A bench machine's housing needs closing at its left and right ends, and both ends have the same layout. Seen from the side, with y back from the front face and z up from the bench:

- The front panel's folded edge ends at y 8, and the rear panel's outer face is at y 450. The rear panel's own folded edge lies just inside the side panel.
- The top cover's skirt ends at z 360. The housing's underside is at z 15.
- Four spacers with M4 threads end on the panel's inner face, at y 55 and 409, z 69 and 312.

Nothing hangs on the panel. It takes knocks and wet cloths, and it comes off for service on the wiring. At the right end that includes mains, so the panel must be earthed; its screws do this through the spacers, at both ends. We need 100 a year, two for each machine.

With folded neighbours at front, rear and top, this panel needs no folds of its own. It's a flat sheet of 1.2 mm steel, laser-cut and powder coated. Being flat and coated on both faces, one drawing serves both ends of the machine.

It runs from y 8.4 to 450 and from z 15 to 359. That leaves a seam of 0.4 mm at the front and 1 mm under the cover's skirt, so the panel lifts away sideways without loosening its neighbours. At the rear it covers the edge of the folded panel.

Four 4.5 mm holes take M4 screws into the spacers. These screws also earth the panel, so a circle of 9 mm round each hole is masked from the coating, enough for the screw's 7.6 mm head and the spacer's end. It is masked on both faces, because the two ends of the machine turn opposite faces outward. Outside, this leaves a ring of bare steel 0.7 mm wide round each head, which wet cloths would rust. It gets a dab of touch-up paint once the screws are tight, and again whenever the panel has been off. The longest free span between them is 354 mm. With no load but a hand, the sheet needs no stiffener there. The outline's edges are broken by 0.3 mm on both faces before coating, because fingers hold the panel there when it comes off.

The model, in FreeCAD:

```python
"""Side panel."""

import FreeCAD as App
import Part
from FreeCAD import Vector

SKIN = 1.2  # the sheet's thickness
SEAM = 0.4
EDGE_BREAK = 0.3  # on the outline's edges, both faces
CLEAR = {2: 2.4, 3: 3.4, 4: 4.5, 5: 5.5, 6: 6.6, 8: 9.0}
DEPTH, FOOT_H, TOP_Z = 450, 15, 380
SKIRT = 20
FRONT_RETURN = 8
PANEL_TOP = TOP_Z - SKIRT - 1
SIDE_SCREW_Y, SIDE_SCREW_Z = (55, 409), (69, 312)
RIGHT = Vector(1, 0, 0)

front = FRONT_RETURN + SEAM
panel = Part.makeBox(SKIN, DEPTH - front, PANEL_TOP - FOOT_H, Vector(0, front, FOOT_H))

# The outline's edges on both faces, without the short ones across the sheet
outline = [e for e in panel.Edges if e.Length > 2 * SKIN]
panel = panel.makeChamfer(EDGE_BREAK, outline)

holes = [
    Part.makeCylinder(CLEAR[4] / 2, SKIN, Vector(0, y, z), RIGHT)
    for y in SIDE_SCREW_Y
    for z in SIDE_SCREW_Z
]

result = panel.cut(holes)
Part.show(result)
```
